- Marks the zero position of a turning load disc for a fixed inductive switch.
- Datum: the underside of the steel disc, 10 mm thick.
- The switch looks up from 9 mm below it, 261 mm from the disc's axis. It is 12 mm across and detects steel at up to 4 mm, so it mustn't see the disc itself.
- The disc turns endlessly at up to 90° a second, and the controller needs a signal of at least 30 ms.
- Two M5 threads in the disc lie on a radius, 11 mm either side of the switch's circle.
- Nothing may stand below the flag's sensed face.
- One per robot, 300 a year.

The switch needs steel within 4 mm and the disc is 9 mm away. A block 6 mm thick closes the gap to 3 mm. That is only just inside the 3.2 mm (81 %) that such a switch assures, so the gap is set with care.

At 90° a second the flag passes at 0.41 m/s. So near the end of its range, the switch is sure to respond only while steel covers its whole face of 12 mm. A width of 18 mm along the path would leave 6 mm for that, or about 15 ms: half of the 30 ms that the controller needs. So the flag is 25 mm wide, which leaves 13 mm and about 32 ms. It is 40 mm long radially, enough for both screws with metal round them.

The screws are countersunk from the sensed side, so their heads lie flush and can't strike the switch. The part is a rectangle with 3 mm corners, laser-cut from S235 plate. Mild steel gives an inductive switch its full range, and zinc plating keeps it from rusting.

CAD program (build123d, mm):

```python
"""Zero flag, drawn upside down: z = 0 bears on the disc's underside, and the top is the sensed face. x runs along the disc's radius."""

from build123d import *

CLEAR = {3: 3.4, 4: 4.5, 5: 5.5, 6: 6.6, 8: 9, 10: 11, 12: 13.5}  # ISO 273 clearance holes
SUNK_HEAD = 2.24  # ISO 10642: head over thread diameter
FLAG_SCREWS = [(-11, 0), (11, 0)]
FLAG = (40, 25, 6)  # the width covers the switch's whole face for 30 ms


def countersink(thread, top, at):
    with Locations(*[(x, y, top) for x, y in at]):
        CounterSinkHole(CLEAR[thread] / 2, SUNK_HEAD * thread / 2, counter_sink_angle=90)


def slab(length, width, z0, z1, r=0, at=(0, 0), mode=Mode.ADD):
    with BuildSketch(Plane.XY.offset(z0)) as plan:
        with Locations(at):
            RectangleRounded(length, width, r) if r else Rectangle(length, width)
    extrude(plan.sketch, z1 - z0, mode=mode)


with BuildPart() as flag:
    slab(*FLAG[:2], 0, FLAG[2], 3)
    countersink(5, FLAG[2], FLAG_SCREWS)

result = flag.part
```
